- Job: joins the two wheels of a track's road wheel pair and turns with them.
- Datum: the middle of the track.
- Two sealed 6202 bearings (15 × 35 × 11 mm, inner ring 21.4 mm outside) lie from 20 to 31 mm on each side. Their outer rings float, so the axle must place the inner ones.
- A glass-filled nylon wheel bears on each inner ring at 31 mm. Its hub ends at 53 mm and its bore is reamed to 12.92 mm. The wheel must neither creep on the axle nor come off.
- The bearings go on from the ends.
- Load: 2.5 kN on one pair over a stone, half on each wheel, 47 mm from the middle. About 240 rpm.
- Mud and water.
- 3,200 a year.

Everything here is round and coaxial, so it is turned from C45 bar, and the bearing seats are ground.

The middle is 20 mm thick. That makes shoulders for the inner rings yet stays inside their 21.4 mm. The seats are 15.01 mm, so the rings sit tight and turn with the axle. Beyond them the ends drop to 13 mm, which lets the bearings pass. These ends are knurled: with 0.08 mm of interference they bite into the nylon bores. An M8 thread in each end, 16 mm deep, takes a screw that keeps the wheel on.

The weakest place is the step at the start of the knurl. There 1.25 kN × 16.3 mm gives 20.4 N m, about 94 MPa on 13 mm, well below C45's yield. The axle is 106 mm long, flush with both hubs.

The model, in build123d:

```python
"""Road axle."""

import math
from build123d import *

ROAD_END = 22
ROAD_BEARING = (15, 21.4, 35, 11)
BOSS_L = 62
SHAFT_FIT = 0.01
KNURL_D = 13
ROAD_AXLE_L = BOSS_L + 2 * ROAD_END
SEAT_END = BOSS_L / 2 - 0.3


def outline(*corners):
    """A face through corners (x, y), rounded where a radius follows."""
    points, edges, ends = [Vector(c[0], c[1]) for c in corners], [], []
    for k, corner in enumerate(corners):
        p, radius = points[k], corner[2] if len(corner) > 2 else 0
        if not radius:
            ends.append((p, p))
            continue
        a, b = (points[k - 1] - p).normalized(), (points[(k + 1) % len(points)] - p).normalized()
        half = math.acos(a.dot(b)) / 2
        ends.append((p + a * radius / math.tan(half), p + b * radius / math.tan(half)))
        edges.append(Edge.make_three_point_arc(ends[-1][0], p + (a + b).normalized() * (radius / math.sin(half) - radius), ends[-1][1]))
    edges += [Edge.make_line(a[1], b[0]) for a, b in zip(ends, ends[1:] + ends[:1]) if (a[1] - b[0]).length > 1e-6]
    face = Face(Wire(edges))
    return face if face.normal_at().Z > 0 else -face


def turned(*corners):
    """Half the section of a round piece, as (radius, z); a third number chamfers that corner."""
    points = []
    for k, c in enumerate(corners):
        p = Vector(c[0], c[1])
        ways = [(Vector(*n[:2]) - p).normalized() for n in (corners[k - 1], corners[(k + 1) % len(corners)])]
        points += [tuple(p + w * c[2])[:2] for w in ways] if len(c) > 2 else [c]
    return Plane.XZ * outline(*points)


def tapped(d, depth, drilled, z, way=-1):
    """A blind tapped hole's half section, from the point of its drill out to its mouth at z."""
    core = {4: 3.3, 5: 4.2, 6: 5, 8: 6.8, 10: 8.5}[d] / 2
    return [(0, z + way * (drilled + 0.6 * core)), (core, z + way * drilled), (core, z + way * depth), (d / 2, z + way * depth), (d / 2, z, 0.4)]


length = ROAD_AXLE_L
bearing = ROAD_BEARING
knurl = KNURL_D

d, end, shoulder = bearing[0] + SHAFT_FIT, length / 2, BOSS_L / 2 - bearing[3]
tip = [(knurl / 2, end, 0.8), (knurl / 2, SEAT_END), (d / 2, SEAT_END, 0.4)] if knurl else [(d / 2, end, 0.8)]
half = [*tapped(8, 16, 21, end), *tip, (d / 2, shoulder), (bearing[0] / 2 + 2.5, shoulder, 0.4)]
with BuildPart() as axle:
    revolve(turned(*half, *[(c[0], -c[1], *c[2:]) for c in half[::-1]]), Axis.Z)

result = axle.part
```
